Inside a robot's turning head, this piece joins face and back of the head to the spindle. Datum: the centre of the spindle's top face; y rearward, z up.

- Spindle: 32 across, 16 bore for cables, four M3 threads on a 24 circle at 45° to the axes.
- Face unit: its bosses end at y −100.5, with M4 threads at x ±70, z 57 and 101. A display's plugs and leads come out between them.
- Back shell: its inner wall is at y 125. Two M4 screws come from outside at x ±12, z 90, when the head is closed.
- The head weighs about 1.4 kg and swings at 45° a second.
- The shell's floor curves up toward face and back.
- 100 a year.

Three faces at different heights, all in line with the spindle, suggest one folded strip. I use 5052-H32, 3 mm thick and 44 mm wide, laser-cut and bent four times. It lies flat on the spindle, then slopes up at both ends to follow the shell's floor before it stands upright.

The front end widens to a plate of 154 by 64 mm, since the face's screws are 140 mm apart. An 80 by 40 mm window in it lets the display's plugs through.

The rear end lies against the back shell's inner wall. Nobody can hold a nut there once the head is closed, so its two holes take clinch nuts, and the shell is screwed on from outside.

The 16 mm centre hole continues the spindle's bore for the cables. The four 3.4 mm holes round it take M3 screws, driven from above before the face and back go on.

CAD program (CadQuery, mm):

```python
"""Head bracket. Origin on the spindle's top."""

import cadquery as cq

CLEAR = {3: 3.4, 4: 4.5, 5: 5.5, 6: 6.6, 8: 9}  # clearance holes for screws
FAR = 800  # length of a cut that goes through everything
WALL = 3
HEAD_FLAT = 128
FACE_Z = 1279
FACE_SCREWS = (140, 44)
SPINDLE_TOP, HEAD_BRACKET_T, HEAD_BRACKET_FRONT = 1200, 3, -99
HEAD_BRACKET = [(HEAD_BRACKET_FRONT, 1311), (HEAD_BRACKET_FRONT, 1238), *[(y, SPINDLE_TOP + HEAD_BRACKET_T / 2) for y in (-58, 58)],
                *[(HEAD_FLAT - WALL - HEAD_BRACKET_T / 2, z) for z in (1262, 1305)]]  # its middle line
HEAD_BRACKET_W, HEAD_SCREWS, HEAD_SCREW_Z = 44, 24, 1290
CLINCH = {3: (4.2, 6.3, 1.5), 4: (5.4, 7.9, 2)}  # shank, body and height of a clinch nut
SPINDLE_BORE = 16
SPINDLE_PCD = 24


def folded(points, thickness, plane="XZ"):
    """The section of a bent sheet about its middle line, all bends to the left; the inside radius is one thickness."""
    points = [cq.Vector(*p) for p in points]
    normals = [cq.Vector(a.y - b.y, b.x - a.x).normalized() for a, b in zip(points, points[1:])]
    bends = [(p + (m + n) * (1.5 * thickness / (1 + m.dot(n))), m, n)
             for p, m, n in zip(points[1:], normals, normals[1:])]
    start, end = normals[0] * (thickness / 2), normals[-1] * (thickness / 2)

    def to(section, point):
        return section.lineTo(point.x, point.y)

    first = points[0] - start
    section = cq.Workplane(plane).moveTo(first.x, first.y)
    for centre, m, n in bends:
        radius = 2 * thickness
        section = to(section, centre - m * radius).threePointArc(
            centre - (m + n).normalized() * radius, centre - n * radius)
    section = to(to(section, points[-1] - end), points[-1] + end)
    for centre, m, n in reversed(bends):
        radius = thickness
        section = to(section, centre - n * radius).threePointArc(
            centre - (m + n).normalized() * radius, centre - m * radius)
    return to(section, points[0] + start).close()


line = [(y, z - SPINDLE_TOP) for y, z in HEAD_BRACKET]
face = FACE_Z - SPINDLE_TOP

plate = (
    cq.Workplane("XZ", origin=(0, line[0][0], face))
    .rect(FACE_SCREWS[0] + 14, 2 * (line[0][1] - face))
    .extrude(HEAD_BRACKET_T / 2, both=True)
    .edges("|Y").fillet(6)
)
window = (
    cq.Workplane("XZ", origin=(0, 0, face + 3))
    .rect(80, 40)
    .extrude(FAR)
    .edges("|Y").fillet(6)
)
bracket = (
    folded(line, HEAD_BRACKET_T, "YZ")
    .extrude(HEAD_BRACKET_W / 2, both=True)
    .union(plate)
    .cut(window)
)
bracket = (
    bracket
    .copyWorkplane(cq.Workplane("XZ", origin=(0, line[0][0] - HEAD_BRACKET_T, face)))
    .rarray(*FACE_SCREWS, 2, 2)
    .hole(CLEAR[4], 2 * HEAD_BRACKET_T)
    .copyWorkplane(cq.Workplane("XZ", origin=(0, line[-1][0] - HEAD_BRACKET_T, HEAD_SCREW_Z - SPINDLE_TOP)))
    .rarray(HEAD_SCREWS, 1, 2, 1)
    .hole(CLINCH[4][0], 2 * HEAD_BRACKET_T)
)
bracket = (
    bracket
    .copyWorkplane(cq.Workplane("XY", origin=(0, 0, 2 * HEAD_BRACKET_T)))
    .hole(SPINDLE_BORE, 3 * HEAD_BRACKET_T)
    .copyWorkplane(cq.Workplane("XY", origin=(0, 0, 2 * HEAD_BRACKET_T)))
    .polarArray(SPINDLE_PCD / 2, 45, 360, 4)
    .hole(CLEAR[3], 3 * HEAD_BRACKET_T)
)

result = bracket
```
